When a circuit breaker trips, its toggle has to return to off without a hand, and that movement also resets the latch. A spring round the toggle's pivot does this.

- Torque toward off: at least 12 N mm with the toggle off. With it on, at most 25 N mm, or the toggle might not stay on.
- The toggle turns 64° between off and on.
- Room: over a hub of 5.5 mm diameter, 6.2 mm long, everything within 7.1 mm of the axis.
- One end bears on a rib of the toggle, whose inner end is 5.6 mm from the axis. The other bears on a fixed peg of 2 mm diameter, 6.6 mm from the axis.
- Rib and peg are 96° apart when off and 160° when on.
- 20,000 operations, -25 to 55 °C.
- 180,000 a year.

A torsion spring fits the ring-shaped room and acts directly on the pivot. It is coiled from 0.6 mm spring steel wire. Fitted, with the toggle off, it has 7.03 turns on a mean diameter of 6.9 mm, and the program draws it so. Free, it must have 85° less: 6.79 turns on a mean diameter of 7.14 mm. Coiled as drawn, it would have no preload and leave the toggle short of off.

The rate is 206,000 x 0.6⁴ / (64 x 6.9 x 7.03) = 8.6 N mm per radian. Fitted with 85° of preload, it gives 12.8 N mm when off. Another 64° brings it to 22.4 N mm when on, inside both limits. A softer start would need less preload, but then the toggle might not reach off.

At 22.4 N mm the wire sees 32 x 22.4 / (π x 0.6³) = 1060 MPa, roughly half the tensile strength of such thin wire.

Switching on tightens the coil, and its bore shrinks from 6.3 to about 6.1 mm, still clear of the 5.5 mm hub. The pitch of 0.7 mm leaves 0.1 mm between turns, so they don't rub; the coil is 5.5 mm long. Straight legs of 5.5 mm overlap rib and peg by about 0.9 mm.

CAD program (CadQuery, mm):

```python
"""Toggle spring, drawn as fitted with the toggle off; free, it is wound 85° less."""

import cadquery as cq

TOGGLE_SPRING = (0.6, 3.45, 0.7, 7.03, (5.5, 5.5))  # wire, radius, pitch, turns, legs


def winding(wire, radius, pitch, turns, leads):
    """A left-hand coil about z that starts on +x, with a straight lead at each end."""
    helix = cq.Wire.makeHelix(pitch, pitch * turns, radius, lefthand=True)
    coil = (
        cq.Workplane("XZ")
        .moveTo(radius, 0)
        .circle(wire / 2)
        .sweep(helix, isFrenet=True)
    )
    ends = sorted(coil.faces("%PLANE").vals(), key=lambda f: f.Center().z)
    for end, lead in zip(ends, leads):
        leg = cq.Solid.extrudeLinear(end, end.normalAt() * lead)
        coil = coil.union(cq.Workplane(obj=leg))
    return coil


result = winding(*TOGGLE_SPRING)
```
